Two parallel beams run out from a carousel's hub and carry a show figure at their ends. Between hub and figure they need one tie, one a year, that keeps them parallel. The datum is the point midway between the beams, 355 mm from the carousel's axis. The beams are 20 mm wide with their axes at ±55 mm, and their undersides are level. Each underside has a 6 mm slot along its middle that takes M5 nuts at any place. The figure's stand begins 65 mm further out. A sideways push of up to 53 N acts on the beams' ends, 175 mm outward of the datum. Nothing limits the room below within 50 mm.

If the tie alone kept the beams from racking, as though each swung freely on a pin level with the carousel's axis, it would see 53 x (0.355 + 0.175) = 28 N m in its own plane, 14 N m from each beam. A flat plate is stiff that way, so I choose 5052-H32 sheet, 3 mm thick, laser-cut to 120 x 130 mm. The 130 mm spans both beams to their outer edges, and the 120 mm stays clear of the figure's stand by 5 mm.

Four 5.5 mm holes at ±40 and ±55 mm lie over the slots. Each beam's two screws are 80 mm apart, so each takes 14 / 0.08 = 175 N across the beam. Along the beams, 110 mm apart, the plate is held in balance by 28 / 0.11 = 255 N on each, or 127 N a screw. Together that is 216 N. Tightened to 3 N m, an M5 screw clamps with about 3 kN and holds some 450 N by friction at 0.15, so the joint doesn't slip. The wide spacing along the beams is what stops them from racking.

A 70 mm hole in the middle takes away 31 g of the plate's 126 g. Corners are rounded to 4 mm for the fitters' hands.

CAD program (build123d, mm):

```python
"""Outrigger deck: the tie under the two beams, or bars, of an outrigger. The origin is at the datum, level with the beams' undersides; x runs outward along the beams and z points down."""

from build123d import *

Z = Vector(0, 0, 1)
DOWN = (Align.CENTER, Align.CENTER, Align.MAX)
BAR = 20
M5_CLEAR = 5.5
GAUGE = 55  # from the middle of an outrigger to the axis of each bar
DECK_L = 120
DECK_T = 3
OUTRIGGER_DECK_HOLE = 70


def seat(at, way, across=None):
    """A place whose z runs along way."""
    return (Plane(origin=at, z_dir=way) if across is None else Plane(origin=at, x_dir=across, z_dir=way)).location


def drill_all(places, diameter, depth):
    """Inside a BuildPart: a pattern of flat-ended holes, each place a point and a way; a hole enters from the side that way points to."""
    if places:
        with Locations([seat(at, way) for at, way in places]):
            Cylinder(diameter / 2, depth, align=DOWN, mode=Mode.SUBTRACT)


def plate(outline, thickness, holes):
    with BuildPart() as part:
        extrude(outline, amount=thickness)
        for diameter in {hole[2] for hole in holes}:
            drill_all([((x, y, thickness), Z) for x, y, d, _ in holes if d == diameter], diameter, thickness)
    return part.part


def drilled(diameter, places):
    return [(x, y, diameter, False) for x, y in places]


OUTRIGGER_DECK_SCREWS = [(x * (DECK_L / 2 - BAR), y * GAUGE) for x in (1, -1) for y in (1, -1)]


def outrigger_deck_plan():
    with BuildSketch() as outline:
        RectangleRounded(DECK_L, 2 * GAUGE + BAR, 4)
        Circle(OUTRIGGER_DECK_HOLE / 2, mode=Mode.SUBTRACT)
    return outline.sketch, DECK_T, drilled(M5_CLEAR, OUTRIGGER_DECK_SCREWS)


result = plate(*outrigger_deck_plan())
```
